- Joins the output of a robot's base gear to the fixed base, and measures the torque between them.
- Datum: the gear's output face, z = 0, on the axis.
- Gear side: output ring 110 mm outside; sixteen M5 screws on a 102 mm circle. Everything inside that ring must stay clear of it.
- Base side: flat web at z = 20 with a 32 mm pilot bore; eight M8 screws on a 66 mm circle at 0, 60, 90, 120, 180, 240, 300 and 330°; a 6 mm dowel at 210°.
- Centre: a 22.5 mm cable tube is pressed in; a 28 x 35 x 4 mm seal faces the gear. The motor's 28 mm shaft spins in that seal and ends at z = 5.
- Foil strain gauges, 3.6 mm wide, in two separate bridges.
- Torque: 281 Nm rated, 484 peak. Tilting moment: 375 Nm held, 647 peak, repeated for life.
- Room: 150 mm diameter. Sealed and dry at the gauges.
- 300 a year.

The gauges need a place where all the torque passes evenly. I make that a short tube, 90 mm across and 2.5 mm thick, between a screwed rim and a solid core. A groove 3.5 mm wide and 13.5 mm deep, cut from the gear's side, frees the tube from the core. Spokes would be more sensitive to the tilting moment.

At 281 Nm the shear is 281,000 / (2π x 43.75² x 2.5) = 9 MPa, about 0.35 mV/V from a full bridge. The held tilting moment adds 375,000 / (π x 43.75² x 2.5) = 25 MPa, more at the roots, so all of these have 1.5 mm radii. At the peak they may reach 145 MPa, to be tested.

That calls for 7075-T6, left bare: it bears about 155 MPa for life, and anodised only 100. It is turned from bar, with the groove milled last. The core stands 0.5 mm clear of the gear.

The part in CadQuery (millimetres):

```python
"""Torque sensor 32. Its rim is screwed to the gear's output, its core to the base; all the torque passes the thin tube between them.

z runs toward the base from the mounting face of the drive cartridge, so the gear's output face, z = 0 in the brief, is at z = 58 here.

At rated torque the tube's shear is 9 MPa, which gives 0.35 mV/V. The tube also carries the tilting moment, so both its
roots are rounded: with the arm stretched and loaded they see 50 to 80 MPa, and up to 145 at the peak tilting moment.
It is sealed in the joint and left bare, since bare 7075 bears 155 MPa for life and anodised only 100."""

import math
import cadquery as cq

LEAD_IN = 0.5
PILOT_PLAY = 0.04  # on the diameter: taken off the pilot, and added to the bore of the lip round the gear's ring
DOWEL_PRESS = 0.02
BRIM = 4
PILOT_HEIGHT, SENSOR_LIP = 3, 2
GROOVE_ROOT = 1.5  # radius in the corners of the groove behind a sensor's tube
DOWEL_ANGLE = 210
RIM_SCREWS = 16
EIGHT = (0, 60, 90, 120, 180, 240, 300, 330)

nose, tube, pilot, nose_seal = 28, 22.5, 32, 35
flange, bearing_width = 7, 23
spline, spline_width, spline_circle = 110, 16, 102
rim, rim_clear = 6, 5.5
hub, skin, groove, root, hub_height = 90, 2.5, 3.5, 1.5, 20
hub_circle, hub_screw, hub_pitch, hub_core, hub_thread = 66, 8, 1.25, 6.8, 14.5
dowel, dowel_length = 6, 16

sensor_z = 2 * flange + BRIM + bearing_width + 1 + spline_width
link_z = sensor_z + hub_height


def polar(r, angles):
    return [(r * math.cos(math.radians(a)), r * math.sin(math.radians(a))) for a in angles]


def broken(points, size=LEAD_IN):
    """A turned outline (radius, z), anticlockwise, with a lead-in on each square outside corner."""
    out = []
    for before, here, after in zip(points[-1:] + points[:-1], points, points[1:] + points[:1]):
        a, b = cq.Vector(*here) - cq.Vector(*before), cq.Vector(*after) - cq.Vector(*here)
        shortest = min(a.Length, b.Length)
        if a.normalized().cross(b.normalized()).z > 0.95 and shortest > 0.9:
            c = min(size, shortest / 3)
            out += [(cq.Vector(*here) - a.normalized() * c).toTuple()[:2],
                    (cq.Vector(*here) + b.normalized() * c).toTuple()[:2]]
        else:
            out.append(here)
    return out


def rings(part, z, *diameters):
    """A turned part's round edges of these diameters at one level."""
    return part.edges("%CIRCLE").filter(
        lambda e: abs(e.Center().z - z) < 0.01 and any(abs(2 * e.radius() - d) < 0.01 for d in diameters))


def sensor_outline():
    z, rim_r, pilot_r = sensor_z, spline / 2 + 2.5, (pilot - PILOT_PLAY) / 2
    relief, seal, nose_r, lip = hub / 2 - skin, nose_seal / 2, nose / 2 + 1, (spline + PILOT_PLAY) / 2
    return broken([(tube / 2, z + 5.5), (nose_r, z + 5.5), (nose_r, z + 4.5), (seal, z + 4.5), (seal, z + 0.5), (relief, z + 0.5),
                   (relief, z), (lip, z), (lip, z - SENSOR_LIP), (rim_r, z - SENSOR_LIP),
                   (rim_r, z + rim), (hub / 2, z + rim), (hub / 2, link_z), (pilot_r, link_z), (pilot_r, link_z + PILOT_HEIGHT),
                   (tube / 2, link_z + PILOT_HEIGHT)])


# Inner and outer diameter of the groove behind the tube, and the level of its floor
inner, outer, floor = hub - 2 * (skin + groove), hub - 2 * skin, link_z - rim

part = cq.Workplane("XZ").polyline(sensor_outline()).close().revolve(360, (0, 0, 0), (0, 1, 0))
part = part.cut(
    cq.Workplane("XY", origin=(0, 0, sensor_z)).circle(outer / 2).circle(inner / 2).extrude(floor - sensor_z)
)
part = rings(part, sensor_z + rim, hub).fillet(root)
part = rings(part, floor, inner, outer).fillet(GROOVE_ROOT)

rim_face = cq.Workplane("XY", origin=(0, 0, sensor_z + rim))
link_face = cq.Workplane("XY", origin=(0, 0, link_z))

result = (
    part
    .copyWorkplane(rim_face)
    .polarArray(spline_circle / 2, 180 / RIM_SCREWS, 360, RIM_SCREWS)
    .hole(rim_clear, rim)
    .copyWorkplane(link_face)
    .pushPoints(polar(hub_circle / 2, EIGHT))
    .cboreHole(hub_core, hub_screw, hub_thread, hub_thread + 2 * hub_pitch)
    .copyWorkplane(link_face)
    .pushPoints(polar(hub_circle / 2, [DOWEL_ANGLE]))
    .hole(dowel - DOWEL_PRESS, dowel_length / 2)
)
```
